When a training quadcopter comes down on an arm tip, this piece should meet the ground before the motor's cup and its screws do. The cup is round, 16.2 mm in radius about the motor axis, with a lower edge that draws in by 1.4 mm and a rim only 7.4 mm above its underside at the tip; the arm joins it on the inboard side. Four M3 x 10 screws on a 16 mm circle, at 45° to the arm, come up through this piece and the 4.5 mm cup floor into threads 3.5 mm deep, with heads 5.7 mm across and 1.65 mm high, and an 8 mm hole on the axis must stay open; 200 a year are wanted, and the shop can't print rubber.

The motor's own screws hold it, so it needs no fastener of its own. The sole is 2 mm thick: 10 − 4.5 − 2 leaves 3.5 mm of screw, exactly the depth of the motor's threads.

From the sole a band rises 6.4 mm round the outer half of the cup, just under the rim's lowest point. It is about 2.4 mm thick, with 0.15 mm of play, and follows the cup's drawn-in edge.

Three notches leave four feet. The middle two curve in under the cup and reach 4.5 mm down. The screw heads end at 2 + 1.65 = 3.65 mm, so the feet touch first by 0.85 mm. The outer two rise to the level of the sole.

The notches set the size of the sole. At 11.5 mm in radius they would all but cut the middle feet off it: each foot would join it by a neck only 0.1 to 0.5 mm wide, too thin to print soundly in PA12 or to outlast a hard landing. So the sole is 14 mm in radius: the necks are about 3 mm wide, and it still ends inside the cup's lower edge at 16.2 − 1.4 = 14.8 mm.

PA12 powder is the toughest material the shop can print for this. It spreads a knock more than it cushions it. Printed feet down, the layers run round the band, along the pull when it is hit.

The part in build123d (millimetres):

```python
"""Bumper."""

import math
from build123d import *

M3_CLEAR = 3.4
CUP_R = 16.2
CUP_TUCK = 1.4
SHAFT_RELIEF_D = 8
BUMPER_R, BUMPER_TOP, BUMPER_SOLE, BUMPER_SPAN = 18.8, 6.4, 2, 86
BUMPER_PLAY = 0.15
BUMPER_DISC_R = 14  # holds the middle feet by necks about 3 wide, and ends inside the cup's lower edge
BUMPER_FOOT, BUMPER_FOOT_R, BUMPER_HEEL_X = 4.5, (11.3, 14), (3, 9)  # the middle feet curve in under the cup to 0.85 below the screw heads
BUMPER_NOTCHES = ((0, 14, 15), (59, 6.5, 8), (-59, 6.5, 8))  # angle, width at the top and at the sole
BUMPER_NOTCH_TOP = 3
MOTOR_PCD = 16
HANGING = (Align.CENTER, Align.CENTER, Align.MAX)


def turned(x, y, angle):
    c, s = math.cos(math.radians(angle)), math.sin(math.radians(angle))
    return x * c - y * s, x * s + y * c


def rounded_outline(corners):
    """A face through corners (x, y, radius)."""
    if sum(a[0] * b[1] - b[0] * a[1] for a, b in zip(corners, [*corners[1:], corners[0]])) < 0:
        corners = corners[::-1]
    face = Face(Wire.make_polygon([(x, y) for x, y, _ in corners]))
    for x, y, radius in corners:
        if radius:
            face = face.fillet_2d(radius, [face.vertices().sort_by_distance((x, y, 0))[0]])
    return face


MOTOR_HOLES = [turned(MOTOR_PCD / 2, 0, 45 + 90 * k) for k in range(4)]

inner = CUP_R + BUMPER_PLAY
band = rounded_outline([(BUMPER_FOOT_R[0], -BUMPER_FOOT, 0.5), (BUMPER_FOOT_R[1], -BUMPER_FOOT, 2.5), (BUMPER_R, 0.8, 5), (BUMPER_R, BUMPER_TOP, 2.1),
                        (inner, BUMPER_TOP, 0), (inner, CUP_TUCK + 0.5, 0), (inner - CUP_TUCK, 0, 0), (BUMPER_FOOT_R[0], 0, 0)])
notches = [rounded_outline([(-sole / 2, -BUMPER_FOOT - 0.5, 0), (sole / 2, -BUMPER_FOOT - 0.5, 0), (top / 2, BUMPER_NOTCH_TOP, 2), (-top / 2, BUMPER_NOTCH_TOP, 2)])
           for _, top, sole in BUMPER_NOTCHES]
corner = rounded_outline([(0, BUMPER_TOP - 4.5, 0), (0, BUMPER_TOP + 0.2, 4.2), (4.5, BUMPER_TOP + 0.2, 0), (4.5, BUMPER_TOP + 1, 0), (-2, BUMPER_TOP + 1, 0), (-2, BUMPER_TOP - 4.5, 0)])
with BuildPart() as bumper:
    with BuildSketch(Plane.XZ.rotated((0, 0, -BUMPER_SPAN))):
        add(band)
    revolve(revolution_arc=2 * BUMPER_SPAN)
    for (angle, _, _), notch in zip(BUMPER_NOTCHES, notches):  # they leave four feet
        with BuildSketch(Plane.YZ.rotated((0, 0, angle))):
            add(notch)
        extrude(amount=BUMPER_R + 1, mode=Mode.SUBTRACT)
    with BuildSketch(Plane.XZ):  # the outer two rise to the disc
        Polygon((0, -BUMPER_FOOT - 1), (BUMPER_HEEL_X[1] + 1, -BUMPER_FOOT - 1), (BUMPER_HEEL_X[0], -BUMPER_SOLE), (0, -BUMPER_SOLE), align=None)
    extrude(amount=BUMPER_R, both=True, mode=Mode.SUBTRACT)
    with BuildSketch(Plane.YZ.rotated((0, 0, -BUMPER_SPAN - 0.5))):  # rounded ends
        add(corner)
    end = extrude(amount=BUMPER_R + 1, mode=Mode.SUBTRACT)
    mirror(end, Plane.XZ, mode=Mode.SUBTRACT)
    Cylinder(BUMPER_DISC_R, BUMPER_SOLE, align=HANGING)
    Hole(SHAFT_RELIEF_D / 2)
    with Locations(*MOTOR_HOLES):
        Hole(M3_CLEAR / 2)

result = bumper.part
```
